A plug switch of 56.8 kg clamps to a busway, and an M12 drop rod gives it a second support. This plate on the box's 2 mm steel top takes the rod. Places are (right, back) from the rod's axis in mm.
- Rod: screws into an M12 weld nut (DIN 929) under the plate, 19 mm across flats and 10 high, with a 14.8 mm centring collar that sits in the plate's hole. The top has a 24 mm hole for the nut. Inside, the nut may stand at most 3 mm below the top's underside.
- Load: the rod may carry the whole 557 N.
- Screw tips stand 6 mm above the top at (28, -22) and (-112, -22).
- The box ends 88 back. Behind it, flush with the top, lies an angle that carries the earthing parts. It takes 5 mm rivets at (24, 97) and (-108, 97), and its bend starts at 106.
- Indoors; 1,000 a year.

The nut and one of the screw tips both need height under the plate, so I raise a pad 7.5 mm in its middle. A 6 mm hollow would be only as deep as the screw's tip is high, which is too tight: a 13 mm tapping screw may be 0.8 mm over length, and would meet the pad before its head is tight. At 7.5 mm even that screw has 0.7 mm to spare. The pad also lifts the nut, which then stands 0.5 mm below the top's underside; under a flat plate it would stand 8.

The plate is 3 mm DC01, a soft steel that forms well. A blank is pressed, trimmed and pierced, then welded to the top and powder coated. The pad is only two and a half thicknesses deep and its walls slope at 45 degrees, so they thin to no less than about 3 x cos 45° = 2.1 mm. The pad's corners are rounded to 16 mm.

The outline steps in at the front left, which leaves the other screw tip outside it. At the rear the plate runs 18 mm past the box, up to where the angle's bend starts, and takes the two rivets there. The rod's hole is 15 mm, to take the nut's collar. A 13 mm hole would clear the rod, but is 1.8 too small for the collar, so the nut would not sit down to be welded.

The model, in CadQuery:

```python
"""Hanger plate. x runs right from the box's middle, y back from the door's face and z up from the box's top. The rod's axis is at ROD_AT."""

import cadquery as cq


def both(xs, ys):
    """A pattern that is mirrored about x = 0."""
    return [(s * x, y) for s in (1, -1) for x in xs for y in ys]


HANGER_T = 3
HANGER_Y = 484
HANGER_OUTLINE = [(-19, 331), (102, 331), (102, HANGER_Y), (-80, HANGER_Y), (-68, 414), (-19, 405)]
EMBOSS, EMBOSS_H = [(2, 348), (98, 348), (52, 468), (-12, 468)], 7.5  # clears a screw tip up to 6.8 high
ROD_AT = (42, 378)
HANGER_RIVETS = both([66], [475])


def emboss(z):
    outline = cq.Wire.makePolygon([cq.Vector(*p) for p in EMBOSS], close=True)
    outline = outline.fillet2D(16, outline.Vertices())
    return (
        cq.Workplane("XY")
        .add(outline)
        .toPending()
        .offset2D(EMBOSS_H)
        .extrude(EMBOSS_H, taper=45)
        .translate((0, 0, z))
    )


def hanger_blank():
    inside = cq.Vector(*HANGER_OUTLINE[-1], HANGER_T / 2)
    return (
        cq.Workplane("XY")
        .polyline(HANGER_OUTLINE)
        .close()
        .extrude(HANGER_T)
        .edges("|Z")
        .filter(lambda e: (e.Center() - inside).Length > 1)
        .fillet(2)
        .edges("|Z")
        .edges(cq.selectors.NearestToPointSelector(inside.toTuple()))
        .fillet(16)
    )


result = (
    hanger_blank()
    .union(emboss(HANGER_T))
    .cut(emboss(0))
    .copyWorkplane(cq.Workplane("XY"))
    .pushPoints([ROD_AT])
    .circle(15 / 2)  # takes the weld nut's 14.8 collar
    .cutThruAll()
    .pushPoints(HANGER_RIVETS)
    .circle(5.2 / 2)
    .cutThruAll()
)
```
